A cargo drone's nose stands on one carbon rod of 8 mm, and this socket ties the rod's top to the plywood frame; 40 are needed a year. Taking the point where the rod's axis meets the ground as datum, the rod ends 250 mm up, two keels leave a gap of 37 mm centred on it with their tops at 252 mm, a flat firewall stands 30 mm behind, the belly skin crosses at about 219 mm with a round hole of 14.6 mm, and motors turn above 258 mm. A hard landing brings 270 N upward and 90 N rearward at the foot, often on wet ground.

The rearward force matters most: 90 N at the foot makes about 21 N m in the middle of the socket. The rod therefore needs a deep grip, and the socket needs broad faces to pass the moment on.

The rod sits 38 mm deep in a tube of 14 mm outside diameter. The peak pressure there is about 6 x 20,800 / (8 x 38²) = 11 MPa, which PA12 bears. The tube runs out through the skin's hole and ends 7 mm below, so the rod never touches the skin. A 2 mm roof closes the bore and takes the upward push.

Round the tube is a box 36.8 mm wide, 39 mm long and 27 mm high, bonded to both keels and the firewall. Its walls are 2 mm, and a 3 mm web runs from the tube straight back to the firewall. The front is open, which lets the powder out after sintering.

The part in CadQuery (millimetres):

```python
"""Nose leg socket. A box that is bonded between the keels and against the firewall."""

import cadquery as cq

BOND = 0.1
THICK_PLY = 3
FIREWALL_Y = 112.5
NOSE_KEEL_X = 20
NOSE_KEEL_TOP = 252
NOSE_LEG_Y = 81
NOSE_LEG_D = 8
NOSE_LEG_TOP = 250

back, width = FIREWALL_Y - THICK_PLY / 2 - NOSE_LEG_Y, 2 * (NOSE_KEEL_X - BOND) - THICK_PLY
corner = (True, False, False)

box = cq.Workplane(origin=(0, -9, NOSE_KEEL_TOP - 27)).box(width, back + 9, 27, centered=corner)
cavity = cq.Workplane(origin=(0, -11, NOSE_KEEL_TOP - 25)).box(width - 4, back + 9, 23, centered=corner)
rib = cq.Workplane(origin=(0, 0, NOSE_KEEL_TOP - 27)).box(3, back, 27, centered=corner)
tube = cq.Workplane(origin=(0, 0, NOSE_KEEL_TOP)).circle(7).extrude(-40)
leg = cq.Workplane().circle(NOSE_LEG_D / 2 + BOND).extrude(NOSE_LEG_TOP)

result = box.cut(cavity).union(rib).union(tube).cut(leg)
```
